At the rear of a drone's starboard boom one piece holds the tail together and lets it come off for transport. Datum is the boom tube's axis at its rear end, in mm. The tube's bore is 26, and an M3 lock screw comes from below, 7 ahead of the end. A six-pin plug with a flange of 22.7 diameter faces forward, 36 inside the tube. The stabilizer, 17 thick, begins 24 inboard, from 45 to 215 behind, with an 8 spar at 123. The fin, also 17 thick, begins 22 above, from 46 to 229 behind, with a 6 spar at 139. A servo lead goes into the fin 109 behind. A 4 mm leg 198 behind stands on the ground, 161 below, and takes 21 N in a hard landing. Low weight matters this far aft. Quantity: 100 a year.

Tube joint, two surface roots and a leg socket meet here in one hollow, curved shape. Nylon powder printing makes it in a single piece without tools, and the open front end lets the powder out. It is painted afterwards.

A spigot 25.6 in diameter slides 36 into the tube, with 0.4 play so that it comes out by hand. A solid pad inside takes the insert for the lock screw, and a shoulder stops the plug's flange.

Behind the joint the wall is only 0.85, to save weight far aft. The leg's 21 N at 184 mm gives 3.9 N m there, about 8 MPa in the 28 mm tube section.

Sockets with 0.3 play take both spars, and a 9 mm hole passes the rudder servo's lead. A second one, toward the stabilizer, is used only in the port piece, which is the mirror image. A ventral fin reaches 88 below the axis and holds the leg over 30 mm, so the bare leg is short.

The model, in CadQuery:

```python
"""Starboard tail root.

x runs to port, which is inboard here, y aft from the drone's nose, z up. The boom's axis is x = z = 0, and the tube's rear end lies at y = 1117.
"""

import math
import cadquery as cq

BOND = 0.2
PLAY = 0.3
EDGE = 3.4  # matches the trailing edges of the foam fin and stabilizer
HINGE_UP = 7
LINK_L = 68
SERVO_OFFSET = 6
TRAY_Y = -LINK_L - SERVO_OFFSET
TAIL_T = 17
ELEVATOR = dict(x=(-272, 272), y=1288, z=HINGE_UP - TAIL_T / 2, lugs=(-245, 0, 245), servo=232, arm=-1)
RUDDER = dict(x=(-158, -32), y=1300, z=HINGE_UP - TAIL_T / 2, lugs=(-140, -48), servo=-56, arm=-1)
BOOM_D, BOOM_WALL = 28, 1
SPIGOT_D = BOOM_D - 2 * BOOM_WALL - BOND
TAIL_JOINT = 1117
COLLAR_L = 14
TAIL_SPIGOT = 36
TAIL_SPIGOT_Y = TAIL_JOINT - TAIL_SPIGOT
TAIL_SPIGOT_BORE = 23
TAIL_FLANGE_T = 2
TAIL_SPIGOT_R = (SPIGOT_D - BOND) / 2
FIN = [(22, 1163, 1346, TAIL_T), (60, 1180, 1344, TAIL_T), (120, 1205, 1341, TAIL_T), (162, 1223, 1338, 14), (182, 1238, 1337, 11), (192, 1264, 1336, 8), (197, 1302, 1335, 5)]  # height over the boom's axis, front, rear, thickness
VENTRAL = [(-88, 1287, 1342, 9), (-76, 1258, 1346, 10), (-54, 1222, 1349, 12), (-22, 1178, 1350, 15), (-10, 1156, 1350, 18), (2, 1142, 1350, 20), (13, 1153, 1348, 18.5), FIN[0]]
STAB_FRONT, STAB_REAR, STAB_STUB = 1162, 1332, 24
STAB_ROOT = [(-STAB_STUB, STAB_FRONT, STAB_REAR, TAIL_T), (-17, 1159, 1333, 18), (-10, 1151, 1334, 20.5), (-1, 1138, 1335, 24)]
TAIL_WALL = 0.85
TAIL_CONE = [(1212, BOOM_D / 2), (1282, 11.5), (1344, 4.5)]  # y, radius
STAB_SPAR_Y = 1240
STAB_SPAR_D = 8
FIN_SPAR_Y = 1256
FIN_SPAR_D = 6
FIN_SPAR = (-10, 118)
LEG_Y = 1315
LEG_D = 4
LEG_TOP = -58


def block(x, y, z):
    """A box between two x, two y and two z."""
    return cq.Workplane("XY", origin=(x[0], y[0], z[0])).box(x[1] - x[0], y[1] - y[0], z[1] - z[0], centered=False)


def bar(a, b, d):
    """A cylinder from a to b."""
    way = cq.Vector(b) - cq.Vector(a)
    return cq.Workplane(obj=cq.Solid.makeCylinder(d / 2, way.Length, cq.Vector(a), way))


def eased(rows, count):
    """Rows at even steps, on curves that pass through the given ones and never overshoot them."""
    steps = [math.hypot(b[0] - a[0], max(abs(v - u) for u, v in zip(a[1:], b[1:]))) for a, b in zip(rows, rows[1:])]
    rates = [[(v - u) / h for u, v in zip(a, b)] for a, b, h in zip(rows, rows[1:], steps)]
    slopes = [rates[0], *([2 * p * q / (p + q) if p * q > 0 else 0 for p, q in zip(a, b)] for a, b in zip(rates, rates[1:])), rates[-1]]
    out = []
    for i in range(count):
        s, k = i * sum(steps) / (count - 1), 0
        while k < len(steps) - 1 and s > steps[k]:
            s, k = s - steps[k], k + 1
        t, h = s / steps[k], steps[k]
        out.append([(1 + 2 * t) * (1 - t) ** 2 * a + t * (1 - t) ** 2 * h * p + t * t * (3 - 2 * t) * b + t * t * (t - 1) * h * q for a, b, p, q in zip(rows[k], rows[k + 1], slopes[k], slopes[k + 1])])
    return out


def slab_section(at, front, rear, thick, edge=EDGE, upright=False):
    """A tail section across x (or across z): an elliptic nose, a flat band, a taper to the trailing edge."""
    if upright:
        plane = cq.Plane((0, 0, at), (0, 1, 0), (0, 0, -1))
    else:
        plane = cq.Plane((at, 0, 0), (0, 1, 0), (1, 0, 0))
    half, chord = thick / 2, rear - front
    shoulder, hip = front + 0.22 * chord, front + 0.55 * chord
    turns = [math.radians(a) for a in (90, 60, 30, 0, -30, -60, -90)]
    nose = [(shoulder - 0.22 * chord * math.cos(t), half * math.sin(t)) for t in turns]
    return (
        cq.Workplane(plane)
        .spline(nose, tangents=[(-1, 0), (1, 0)], parameters=list(range(7)))
        .lineTo(hip, -half)
        .bezier([(hip + 0.1 * chord, -half), (rear, -edge / 2)], includeCurrent=True)
        .lineTo(rear, edge / 2)
        .bezier([(hip + 0.1 * chord, half), (hip, half)], includeCurrent=True)
        .close()
        .val()
    )


def loft(sections):
    return cq.Workplane(obj=cq.Solid.makeLoft(sections))


def make_port_tail_root():
    """A hollow cone with the ventral fin, the roots of fin and stabilizer, and a spigot for the tail tube."""
    r, start, lock, top = TAIL_SPIGOT_R, TAIL_SPIGOT_Y, TAIL_JOINT - COLLAR_L / 2, FIN[0][0]

    ventral_room = loft(
        [slab_section(z, a + 2.2, b - 5, t - 2 * TAIL_WALL, 1.8, True) for z, a, b, t in eased(VENTRAL, 12)]
    ).intersect(block((-20, 20), (0, 1400), (VENTRAL[0][0] + 2, top - 1)))
    stab_room = loft(
        [slab_section(x, a + 2.2, b - 5, t - 2 * TAIL_WALL, 1.8) for x, a, b, t in STAB_ROOT]
    ).intersect(block((1 - STAB_STUB, -2), (0, 1400), (-20, 20)))
    shoulder = (
        cq.Workplane("XZ", origin=(0, start + TAIL_FLANGE_T, 0))
        .circle(BOOM_D / 2)
        .circle((TAIL_SPIGOT_BORE - 3) / 2)
        .extrude(-1.5)
    )
    room = (
        cq.Workplane("XY")
        .spline([(c - TAIL_WALL, y) for y, c in TAIL_CONE], tangents=[(0, 1), (-0.15, 1)])
        .lineTo(0, TAIL_CONE[-1][0])
        .lineTo(0, start - 1)
        .lineTo(TAIL_SPIGOT_BORE / 2, start - 1)
        .lineTo(TAIL_SPIGOT_BORE / 2, TAIL_JOINT + 4)
        .lineTo(BOOM_D / 2 - TAIL_WALL, TAIL_JOINT + 14)
        .close()
        .revolve(360, (0, 0, 0), (0, 1, 0))
        .cut(block((-20, 20), (TAIL_CONE[-1][0] - 12, 1400), (-20, 20)))
        .union(ventral_room)
        .union(stab_room)
        .cut(bar((-30, STAB_SPAR_Y, 0), (30, STAB_SPAR_Y, 0), STAB_SPAR_D + 3))
        .cut(bar((0, FIN_SPAR_Y, FIN_SPAR[0] - 2), (0, FIN_SPAR_Y, 30), FIN_SPAR_D + 3))
        .cut(block((-30, 30), (FIN_SPAR_Y - 0.7, FIN_SPAR_Y + 0.7), (FIN_SPAR[0] - 1, 5)))
        .cut(block((-20, 20), (LEG_Y - 4, LEG_Y + 4), (-100, LEG_TOP + 2)))
        .cut(bar((0, lock, -20), (0, lock, 7 - r), 8))
        .cut(shoulder)  # the plug's shoulder
    )

    return (
        cq.Workplane("XY")
        .spline([(c, y) for y, c in TAIL_CONE], tangents=[(0, 1), (-0.15, 1)])
        .tangentArcPoint((0, TAIL_CONE[-1][0] + 4), relative=False)
        .lineTo(0, start)
        .lineTo(r - 0.8, start)
        .lineTo(r, start + 1.5)
        .lineTo(r, TAIL_JOINT)
        .lineTo(BOOM_D / 2, TAIL_JOINT)
        .close()
        .revolve(360, (0, 0, 0), (0, 1, 0))
        .union(loft([slab_section(*row, upright=True) for row in eased(VENTRAL, 12)]))
        .union(loft([slab_section(*row) for row in STAB_ROOT]))
        .cut(room)
        .cut(bar((-30, STAB_SPAR_Y, 0), (8, STAB_SPAR_Y, 0), STAB_SPAR_D + PLAY))
        .cut(bar((0, FIN_SPAR_Y, FIN_SPAR[0]), (0, FIN_SPAR_Y, 30), FIN_SPAR_D + PLAY))
        .cut(bar((0, LEG_Y, -100), (0, LEG_Y, LEG_TOP), LEG_D + PLAY))
        .cut(bar((0, lock, -20), (0, lock, 8 - r), 4))
        .cut(bar((0, RUDDER["y"] + TRAY_Y, top - 4), (0, RUDDER["y"] + TRAY_Y, 30), 9))  # ways for the servo leads
        .cut(bar((-30, ELEVATOR["y"] + TRAY_Y, 0), (4 - STAB_STUB, ELEVATOR["y"] + TRAY_Y, 0), 9))
    )


result = make_port_tail_root().mirror("YZ")
```
